Hung under a small drone, this part carries a tilting camera ahead and houses a video board and a floor camera behind; x is across, positive to the right as seen from ahead, y rearward from the tilt axis, z up from the ground. The body above is flat at z = 41.8 in front, drops to 21.0 behind y = 39, leaves room only within x ±14.6 from y 66 to its end at y 82.9, and takes screws at x ±22, y 14 and, in bosses that reach down to z 16.2, at x ±10, y 71, while the camera (about 8 g) turns on 8.4 mm journals at z = 27.5, from x ±18.4 to ±20.9, with a fixed 4 mm square key beyond the right one that takes 8 mN·m and a 3 mm high lug on the left one, reaching 5.5 mm ahead of the axis, that must be stopped when the camera looks level, and separate caps close both bearings from below. The 26 × 34 mm board (centre y 37, underside z 18, holes at x −10, y 23 and x 10, y 51) carries parts up to z 30.6 ahead of y 36 and up to 20.8 behind, and gives off 1.3 W, the 8 mm square floor camera looks down at y 74, leads rise to the body at x −22, y 5, and folded rotors need the space outside x ±19 behind y 19, from z 9 to 37, and 9.5 mm all round their motors' axes at x ±33, y 18.5; 100,000 a year.

One piece joins all this, so both cameras, the video board and their leads can be put together on the bench and screwed under the body as a unit. It is black ABS with mostly 1.1 mm walls.

Each bearing is split at the tilt axis. This piece has the upper halves, 8.6 mm bores in hollow cheeks, so the camera is laid in from below and the mould needs no side cores. The right cheek also has half of a 4.1 mm square seat for the key, and the left one an upper stop and a way for the leads. A plate and two slanted gussets tie the cheeks to the pan.

The pan is 34 mm wide, inside the folded rotors, deep in front for the board's tall parts and shallow behind. Bosses carry the board, and a walled seat with a 4.6 mm window takes the floor camera. For the 1.3 W, five slots let air in below and notches in the high rim let it out.

CAD program (build123d, mm):

```python
"""Camera cradle. Here y = 0 lies 68 mm behind the tilt axis, so y is the brief's less 68; x and z are the brief's."""

from math import radians, sin, tan
from build123d import *

CUT = Mode.SUBTRACT
SIDES = (1, -1)
STOUT, WALL, THIN = 1.4, 1.2, 1.1
DRAFT, RIB_DRAFT = 1.0, 0.6
BIG_CLEAR = 1.9
BIG_SINK = 3.4
SMALL_PILOT, SMALL_CLEAR, SMALL_SINK, SMALL_BOSS = 1.1, 1.6, 2.9, 3.2
BELLY_Z = 13.4
CHIN_Z = 41.8
TUB_HALF = 16.15
TUB_FRONT_Y = -29.0
WELL_Y = 15.0
BAY_Z = 22.2
NOSE_SCREW, PAN_SCREW = (22.0, -54.0), (10.0, 3.0)
CHEEK_WAY = (-22.1, -62.6)
CHEEK_WAY_HALF = (2.2, 3.2)
VENT_X = (-6, -3, 0, 3, 6)
VENT_W = 1.4
TILT_Y = -68.0
TILT_Z = 27.5
JOURNAL_D = 8.4
JOURNAL_X = 20.9
LUG_HALF = 1.5
MODULE = 8.0
AXLE_HEAD = 4.0
AXLE_X = (8.7, 21.4, 24.2)
CHEEK_X, CHEEK_BEVEL, CHEEK_Y, CHEEK_FOOT_Z = (18.5, 27.3), 2.3, (-75.3, -58.0), (17.5, 13.0)
CHEEK_SCREW, CHEEK_SCREW_Z = (23.6, -72.5), 29.8
GUSSET, GUSSET_Z = [(18.9, -58.7), (20.5, -58.7), (17.9, -49.2), (16.3, -49.2)], 31.0
PAN_HALF, PAN_Y, PAN_TOP_Z = 17.1, (-50.5, -2.0), BAY_Z - WALL
VIDEO_AT = (0, -31.0, 18.0)
VIDEO_HOLES = [(-10, -14), (10, 14)]
FLOW_Y = 6.0
PAN_VENT_Y, PAN_OUTLETS, PAN_OUTLET_Z = (-44.0, -18.0), (-45.5, -41.5, -37.5, -33.5), 36.0


def spot(a, b, h, axis="z"):
    return Vector({"z": (a, b, h), "y": (a, h, b), "x": (h, a, b)}[axis])


def rect(a0, a1, b0, b1, r=0):
    return [(a0, b0, r), (a1, b0, r), (a1, b1, r), (a0, b1, r)]


def square(a, b, half_a, half_b, r=0):
    return rect(a - half_a, a + half_a, b - half_b, b + half_b, r)


def flip(points, side):
    return [(side * p[0], *p[1:]) for p in points]


def both(half):
    """A whole outline from its right half."""
    return [p for p in half if p[0]] + flip([p for p in half if p[0]], -1)[::-1]


def inset(points, by):
    """The outline moved inward; corner radii follow."""
    flat = [Vector(p[0], p[1]) for p in points]
    turn = 1 if sum(a.cross(b).Z for a, b in zip(flat, flat[1:] + flat[:1])) > 0 else -1
    out = []
    for k, p in enumerate(points):
        a, b = (flat[k] - flat[k - 1]).normalized(), (flat[(k + 1) % len(flat)] - flat[k]).normalized()
        q = flat[k] + Vector(-a.Y - b.Y, a.X + b.X) * (turn * by / (1 + a.dot(b)))
        r = p[2] if len(p) > 2 else 0
        out.append((q.X, q.Y, r and max(r - by * turn * (1 if a.cross(b).Z > 0 else -1), 0.15)))
    return out


def outline(points, h=0.0, axis="z"):
    """A closed wire through (a, b) or (a, b, corner radius)."""
    at, corners = [spot(p[0], p[1], h, axis) for p in points], []
    for k, p in enumerate(points):
        a, b = (at[k - 1] - at[k]).normalized(), (at[(k + 1) % len(at)] - at[k]).normalized()
        if len(p) > 2 and p[2]:
            half = radians(a.get_angle(b)) / 2
            corners.append([at[k] + a * (p[2] / tan(half)), at[k] + (a + b).normalized() * (p[2] / sin(half) - p[2]), at[k] + b * (p[2] / tan(half))])
        else:
            corners.append([at[k]])
    edges = []
    for c, d in zip(corners, corners[1:] + corners[:1]):
        if len(c) > 1:
            edges.append(Edge.make_three_point_arc(*c))
        edges.append(Edge.make_line(c[-1], d[0]))
    return Wire(edges)


def prism(points, h0, h1, draft=DRAFT, axis="z"):
    """Has the outline at h0 and narrows toward h1 (widens, if the draft is negative)."""
    if not draft:
        return Solid.extrude(Face(outline(points, h0, axis)), spot(0, 0, h1 - h0, axis))
    return Solid.make_loft([outline(points, h0, axis), outline(inset(points, abs(h1 - h0) * tan(radians(draft))), h1, axis)], True)


def peg(a, b, h0, h1, d, draft=RIB_DRAFT, axis="z"):
    """A round boss or core pin, d across at h0."""
    at, length = Plane(spot(a, b, h0, axis), z_dir=spot(0, 0, h1 - h0, axis)), abs(h1 - h0)
    return Solid.make_cone(d / 2, d / 2 - length * tan(radians(draft)), length, at) if draft else Solid.make_cylinder(d / 2, length, at)


def pilot(a, b, h0, h1, d, axis="z"):
    """The hole for a thread-forming screw, with its lead-in."""
    return peg(a, b, h0, h1, d, 0, axis) + peg(a, b, h0, h0 + (0.25 if h1 > h0 else -0.25), d + 0.45, 45, axis)


def stroke(path, width):
    """The outline of a slot with round ends along a bent line."""
    at, left, right = [Vector(*p) for p in path], [], []
    for k, p in enumerate(at):
        a = (p - at[k - 1]).normalized() if k else (at[1] - p).normalized()
        b = (at[k + 1] - p).normalized() if k < len(at) - 1 else a
        end = (k == len(at) - 1) - (k == 0)
        p, n = p + a * (end * width / 2), Vector(-a.Y - b.Y, a.X + b.X) * (width / 2 / (1 + a.dot(b)))
        left.append(((p + n).X, (p + n).Y, 0.45 * width * abs(end)))
        right.append(((p - n).X, (p - n).Y, 0.45 * width * abs(end)))
    return right + left[::-1]


def cheek(side, way, wall=0.0):
    """A cheek above (way 1) or below (-1) the tilt axis; with wall, the room in it."""
    def profile(x, by):
        front, top = CHEEK_Y[0] + by, CHIN_Z - by
        p = lambda y, z: Vector(side * x, y, z)
        corners = [p(-66.6 + 0.4 * by, top), p(-55, top), p(-55, CHEEK_FOOT_Z[1] + by), p(-71.5 + 0.6 * by, CHEEK_FOOT_Z[0] + 0.85 * by)]
        return Wire([*(Edge.make_line(a, b) for a, b in zip(corners, corners[1:])), Edge.make_three_point_arc(corners[3], p(front, TILT_Z), corners[0])])

    knee = CHEEK_X[1] - CHEEK_BEVEL - 0.4 * wall
    body = Solid.make_loft([profile(17, wall), profile(knee, wall), profile(knee + CHEEK_BEVEL + 0.5, wall + CHEEK_BEVEL + 0.6)], True)
    seam, lean = inset(rect(*CHEEK_X, -80, CHEEK_Y[1]), wall), 16 * tan(radians(DRAFT))
    far = inset(seam, lean)
    if way > 0 and not wall:  # under the top plate its back is drafted the other way
        far = far[:2] + [(x, y + 2 * lean) for x, y, _ in far[2:]]
    return body & Solid.make_loft([outline(flip(seam, side), TILT_Z), outline(flip(far, side), TILT_Z + 16 * way)], True)


def cheek_fittings(side, way):
    """Screw boss; on the right the saddle of the square key, on the left the stop for level (way 1) or, in the cap, for straight down (-1)."""
    x, y = CHEEK_SCREW
    body = peg(side * x, y, TILT_Z, TILT_Z + 14 * way, SMALL_SINK + 1.9 if way > 0 else SMALL_BOSS + 0.6, -RIB_DRAFT)
    if side > 0:
        body += prism(rect(21.8, 23.2, y, -63.8), TILT_Z, TILT_Z + 14.5 * way, -RIB_DRAFT)
    elif way > 0:
        body += prism(rect(-x + 1, -CHEEK_X[0], CHEEK_Y[0], TILT_Y - JOURNAL_D / 2), TILT_Z + LUG_HALF, CHIN_Z, -RIB_DRAFT)
    else:
        body += prism(rect(-JOURNAL_X - 0.3, -CHEEK_X[0], TILT_Y + LUG_HALF + 0.02, TILT_Y + LUG_HALF + 1.6), TILT_Z - JOURNAL_D / 2 + 0.6, CHEEK_FOOT_Z[1], -RIB_DRAFT)
    return body & cheek(side, way, THIN / 2)


def cheek_bores(side):
    journal = peg(TILT_Y, TILT_Z, side * 17, side * (JOURNAL_X + 0.3), JOURNAL_D + 0.2, 0, "x")
    return [journal, prism(square(TILT_Y, TILT_Z, AXLE_HEAD / 2 + 0.05, AXLE_HEAD / 2 + 0.05), JOURNAL_X, AXLE_X[2] + 0.3, 0, "x")] if side > 0 else [journal]


def pan_outlets():
    """Notches in the pan's high rim, up under the body, through which the video board's warm air leaves."""
    return [prism(square(0, y, PAN_HALF + 2, 1), PAN_OUTLET_Z, CHIN_Z + 1, -2) for y in PAN_OUTLETS]


def pan(wall=0.0):
    front, back = PAN_Y
    tongue = TUB_HALF - STOUT - 0.4
    half = [(PAN_HALF, front + 0.4, 2), (PAN_HALF, back - 0.2), (tongue, back - 0.2), (tongue, WELL_Y - 0.4, 1.5)]
    return prism(inset(both(half), wall), BELLY_Z + wall, CHIN_Z + wall, -DRAFT)


def cheek_sink(side):
    return peg(side * CHEEK_SCREW[0], CHEEK_SCREW[1], CHEEK_SCREW_Z, CHIN_Z, SMALL_SINK, -RIB_DRAFT)


with BuildPart() as part:
    add(pan())
    add(prism([(-30, PAN_TOP_Z), (30, PAN_TOP_Z), (30, 50), (-30, 50)], TUB_FRONT_Y - 0.1, 30, 0, "y") - prism(rect(-40, 40, -60, TUB_FRONT_Y + 0.3), PAN_TOP_Z - 1, 51), mode=CUT)
    add(prism(both([(CHEEK_X[0] + 0.4, -57), (CHEEK_X[0] + 0.4, -59), (CHEEK_X[1] - CHEEK_BEVEL, -59), (CHEEK_X[1] - CHEEK_BEVEL, -49, 2)]), CHIN_Z - WALL, CHIN_Z, 0))
    add([prism(flip(GUSSET, s), CHIN_Z - WALL, GUSSET_Z) for s in SIDES])
    add(pan(THIN), mode=CUT)
    for s in SIDES:
        add(cheek(s, 1))
        add(cheek(s, 1, THIN), mode=CUT)
        add(cheek_fittings(s, 1))
        add([*cheek_bores(s), cheek_sink(s), peg(s * CHEEK_SCREW[0], CHEEK_SCREW[1], TILT_Z, CHIN_Z, SMALL_CLEAR, 0)], mode=CUT)
        # Screws to the body
        add(peg(s * NOSE_SCREW[0], NOSE_SCREW[1], 40, CHIN_Z, BIG_CLEAR, 0), mode=CUT)
        add(peg(s * PAN_SCREW[0], PAN_SCREW[1], BELLY_Z + 0.5, BELLY_Z + 2.8, BIG_SINK + 2))
        add([peg(s * PAN_SCREW[0], PAN_SCREW[1], BELLY_Z, BELLY_Z + 2.8 - THIN, BIG_SINK + 0.1), peg(s * PAN_SCREW[0], PAN_SCREW[1], BELLY_Z, 17, BIG_CLEAR, 0)], mode=CUT)
    # Cable way, bosses for the video board, seat and window for the flow camera, vents
    add([prism(square(*CHEEK_WAY, *CHEEK_WAY_HALF, 0.6), 39, CHIN_Z, 0), *pan_outlets()], mode=CUT)
    for a, b in VIDEO_HOLES:
        add(peg(a, VIDEO_AT[1] + b, BELLY_Z + 0.5, VIDEO_AT[2], SMALL_BOSS + 0.2))
        add(pilot(a, VIDEO_AT[1] + b, VIDEO_AT[2], BELLY_Z + 0.9, SMALL_PILOT), mode=CUT)
        add(peg(-a, VIDEO_AT[1] + b, BELLY_Z + 0.5, VIDEO_AT[2], 1.8))
    add(prism(square(0, FLOW_Y, MODULE / 2 + 1.1, MODULE / 2 + 1.1), BELLY_Z + 0.5, BELLY_Z + 4))
    add([prism(square(0, FLOW_Y, MODULE / 2 + 0.1, MODULE / 2 + 0.1), BELLY_Z + THIN, 19, -DRAFT), peg(0, FLOW_Y, BELLY_Z, 16, 4.6, 0)], mode=CUT)
    add([prism(stroke([(x, y) for y in PAN_VENT_Y], VENT_W), BELLY_Z - 1, BELLY_Z + 2, 0) for x in VENT_X], mode=CUT)

result = part.part
```
